Between a ceiling fan's hanger and its motor, one piece carries the weight and hides the wires.

Heights are from the lower pin's axis.

- Lower end: enters a socket of 22.4 mm bore whose floor is 9 mm below the datum.
- Upper end: enters a sleeve of 22.4 mm bore that ends 148 mm above the datum.
- Two parallel 6 mm cross pins, at 0 and 132 mm.
- Two M4 screws, at 143 mm, on opposite sides and square to the pins; one clamps an earth lug. Neither may block the bore.
- Past each pin run a 5.3 mm cable sheath on one side and a 2.1 mm lead on the other.
- Load 220 N in tension; visible in a living room; 100,000 a year.

Tension is no difficulty here; the wires and threads set the section. A 22 mm tube of S235 with a 2 mm wall fits both 22.4 mm bores and has an 18 mm bore itself. Beside a pin that leaves (18 − 6) / 2 = 6 mm for the 5.3 mm sheath.

The same wall gives the M4 screws 2 / 0.7 = 2.9 pitches of thread, so short screws hold without nuts inside. Pin pressure is 220 / (2 × 2 × 6) = 9 MPa.

The tube is sawn to 156 mm. It ends 1 mm above the socket's floor, so that the pin holes can line up, and level with the upper sleeve. The pin holes are 6.3 mm. Holes are drilled and tapped in a jig and deburred for the cables' sake. White powder coat covers the outside, except a bare land under the earth lug.

The model, in CadQuery:

```python
"""Downrod, upright; z = 0 is its lower end, 8 mm below the lower pin's axis.

ROD_Z, ROD_TOP, CLEVIS_Z, BALL_PIN_Z and BALL_SCREW_Z are heights in the whole fan.
"""

import cadquery as cq

ROD_Z, ROD_D, ROD_WALL, ROD_L = 444, 22, 2, 156
ROD_TOP = ROD_Z + ROD_L
PIN_HOLE = 6.3
CLEVIS_Z = 452
BALL_PIN_Z = ROD_TOP - 16
BALL_SCREW_Z = ROD_TOP - 5

ROD_PIN_HOLES = [(0, z - ROD_Z) for z in (CLEVIS_Z, BALL_PIN_Z)]

pin_holes = (
    cq.Workplane("XZ")
    .pushPoints(ROD_PIN_HOLES)
    .circle(PIN_HOLE / 2)
    .extrude(ROD_D, both=True)
)
screw_holes = (
    cq.Workplane("YZ")
    .center(0, BALL_SCREW_Z - ROD_Z)
    .circle(4 / 2)
    .extrude(ROD_D, both=True)
)

rod = (
    cq.Workplane("XY")
    .circle(ROD_D / 2)
    .circle(ROD_D / 2 - ROD_WALL)
    .extrude(ROD_L)
    .cut(pin_holes)
    .cut(screw_holes)
)

result = rod
```
